We need the body of a robot's elbow: it sits on the upper arm and holds bearing, gear and motor. Datum: the joint's axis, z from the output face toward the cap.

A bearing of 169.9 mm fills z 1 to 22. Gear rings of 168.5 follow, drawn against a face at z 86 by sixteen M6 screws on a 157 circle, which end at z 97.5. The motor, 136 across, passes on rearward. The cap is 182 across and seals on a plane tilted 26° that crosses the axis at z 143.6, highest over the upper arm.

The upper arm stands square to the axis at z 97. Its 163.9 spigot ends 95 mm from the axis, with eighteen radial M6 threads at 103 and a hole for a 5 mm dowel at radius 76.5, on the cap's side and midway between two threads. A rubber band, 18 mm wide, covers those screws and needs a seat 2.5 mm deep; the arm beside it is 176 across. Cables pass into the arm. Braking brings 1,280 N m. 150 a year, dusty hall.

Two hollow tubes crossing at a right angle are a casting's shape. At 150 a year I sand cast it in A356 round one core, with 6 mm walls, and machine only the seats.

From the output side the bore is 170 mm for 24 mm, which centres the bearing. Behind that it is 169.4, clear of the gear rings. It ends at a land 18 mm thick, deep enough for 13.5 mm of M6 thread. The land's 142 mm bore lets the motor through with 3 mm to spare all round.

The branch has a 164 mm socket with an 11 mm ledge for the spigot and its dowel, and a 142 mm way for the cables. The wall of the gear's seat crosses that way up to z 110, which leaves the cables an opening 58 mm high. Outside, its lip steps down to 177 mm, so the band lies over the countersunk screws against a shoulder. The arm gives it none on the other side, so there its stretch must hold it on the lip. That lip is the weakest ring: π × 85² × 6.5 mm, less 30% for screw holes, is 103,000 mm³, and 1,280 N m make 12 MPa. The rim is milled at 26° for the cap.

The model, in CadQuery:

```python
"""Elbow housing."""

import math
import cadquery as cq

FOAM_T = 2
SEAM = 1  # between a housing's face and the mouth of the next link
SPIGOT = 2
SEAT_STEP = 0.3

# The joint along its axis: z = 0 is the housing's face, the output lies below it and the cap above.
flange = 8
d, wall, length, crown, slant = 182, 6, 203, (22, 13), 26
band, band_t, reach, blend = 18, 2.5, 112, 2.5
socket, ledge, dowel, radial, count = 164, 11, 5, (6, 16), 18
seat, land_t, land_id = 170, 18, 142
ring_count, ring_pcd, ring_screw = 16, 157, (6, 90)
race_w, teeth_z, teeth_w = 22, 57, 19

land_z = teeth_z + teeth_w + SPIGOT + flange
land_top = land_z + land_t
lip = d - 2 * band_t
throat = socket - 2 * ledge
slope = math.tan(math.radians(slant))
rim_z = length - crown[1] - FOAM_T - d / 2 * slope
seat_depth = race_w + 2

ELBOW_BRANCH = 97
BRANCH_TAPER = 6
PITCH = {6: 1}
TAP_DRILL = {6: 5}
CLEAR = {6: 6.6}
SUNK = 0.3  # a countersunk head lies this far under the face
POINT = 0.3  # a drill's point, in diameters
LEAD = 0.8  # a cutter starts this far outside the face

branch = ELBOW_BRANCH


def chamfered(points):
    """A closed outline of (u, v) or (u, v, chamfer) as plain corners."""
    corners = []
    for before, here, after in zip(points[-1:] + points[:-1], points, points[1:] + points[:1]):
        if not any(here[2:]):
            corners.append(tuple(here[:2]))
            continue
        for other in (before, after):
            share = here[2] / math.dist(here[:2], other[:2])
            corners.append(tuple(a + (b - a) * share for a, b in zip(here[:2], other[:2])))
    return corners


def about_axis(outline):
    """A solid of revolution about Z, from (r, z); its seam lies away from the branch."""
    points = [(-r, z) for r, z in chamfered(outline)]
    return cq.Workplane("XZ").polyline(points).close().revolve(360, (0, 0), (0, 1))


def about_branch(outline):
    """A solid of revolution about the branch, from (r, x); its seam lies underneath."""
    points = [(x, branch - r) for r, x in chamfered(outline)]
    return cq.Workplane("XZ").polyline(points).close().revolve(360, (0, branch), (1, branch))


def housing_body():
    r = d / 2
    arm = about_branch([(0, 0), (r - BRANCH_TAPER, 0), (r, reach - band), (r, reach), (0, reach)])
    return (
        cq.Workplane("XY", origin=(0, 0, -2 * blend))
        .circle(r)
        .extrude(length + 3 * blend + 10)
        .rotate((0, 0, 0), (0, 0, 1), 180)
        .union(arm)
        .edges("%BSPLINE")
        .fillet(blend)
    )


def housing_room():
    """The inside: the gear's seat, the land behind it, the motor's room, and the branch, which the seat's wall crosses."""
    r, seat_r, ledge_x = d / 2 - wall, seat / 2, reach + SEAM - band
    barrel = [
        (0, -50), (seat_r, -50), (seat_r, seat_depth), (seat_r - SEAT_STEP, seat_depth), (seat_r - SEAT_STEP, land_z),
        (land_id / 2, land_z), (land_id / 2, land_top, 2), (r, land_top + 4, 3), (r, length + 40), (0, length + 40),
    ]
    way = [
        (0, 0), (r - BRANCH_TAPER, 0), (r - BRANCH_TAPER / 2, ledge_x - 30),
        (throat / 2, ledge_x - 12), (throat / 2, reach + 50), (0, reach + 50),
    ]
    seat_wall = [(0, -10), (d / 2 - 0.5, -10), (d / 2 - 0.5, land_top + 6), (0, land_top + 6)]
    return about_branch(way).cut(about_axis(seat_wall)).union(about_axis(barrel))


def socket_cut():
    """All that is machined away at a socket."""
    mouth = reach + SEAM
    return about_branch([
        (0, mouth - band), (socket / 2, mouth - band), (socket / 2, reach, 0.8), (lip / 2, reach),
        (lip / 2, reach - band), (d / 2 + 4, reach - band), (d / 2 + 4, mouth + 80), (0, mouth + 80),
    ])


def ring_holes():
    """The tapped holes in the land; all sixteen are blind."""
    m, screw_length = ring_screw
    # The heads of the ring screws lie sunk in the output bearing's outer race.
    head_z = SEAM + m + 0.5
    thread = screw_length - (land_z - head_z) + 2 * PITCH[m]
    drill_d, depth = TAP_DRILL[m], thread + 2 * PITCH[m]
    hole = about_axis([
        (0, -LEAD), (m / 2, -LEAD), (m / 2, thread), (drill_d / 2, thread),
        (drill_d / 2, depth), (0, depth + POINT * drill_d),
    ]).translate((ring_pcd / 2, 0, land_z))
    return [hole.rotate((0, 0, 0), (0, 0, 1), 360 * (k + 0.5) / ring_count).val() for k in range(ring_count)]


def socket_holes():
    """The countersunk radial screws through the band, and the dowel in the ledge."""
    m = radial[0]
    sink = round(2.24 * m + 2 * SUNK, 2)
    end = (lip - socket) / 2 + LEAD
    screw = about_axis([
        (0, -LEAD), (sink / 2 + LEAD, -LEAD), (CLEAR[m] / 2, (sink - CLEAR[m]) / 2), (CLEAR[m] / 2, end), (0, end),
    ]).translate((reach - band / 2, 0, branch - lip / 2))
    screws = [screw.rotate((0, 0, branch), (1, 0, branch), 360 * (k + 0.5) / count).val() for k in range(count)]

    depth = dowel + 1
    pin = (
        about_axis([(0, -LEAD), (dowel / 2, -LEAD), (dowel / 2, depth), (0, depth + POINT * dowel)])
        .rotate((0, 0, 0), (0, 1, 0), -90)
        .translate((reach + SEAM - band, 0, branch + socket / 2 - ledge / 2))
    )
    return [*screws, pin.val()]


# From the housing's face to the slanted face on which the cap sits; it is highest over the branch.
envelope = (
    cq.Workplane("XZ")
    .polyline([(-100, 0), (130, 0), (130, rim_z + 130 * slope), (-100, rim_z - 100 * slope)])
    .close()
    .extrude(120, both=True)
)

tee = (
    housing_body()
    .intersect(envelope)
    .cut(housing_room())
    .cut(socket_cut())
    .cut(about_axis([(seat / 2 - 1, 0), (seat / 2 + 0.8, 0), (seat / 2 - 1, 1.8)]))
    .cut(cq.Workplane(obj=cq.Compound.makeCompound(ring_holes() + socket_holes())))
)

result = tee
```
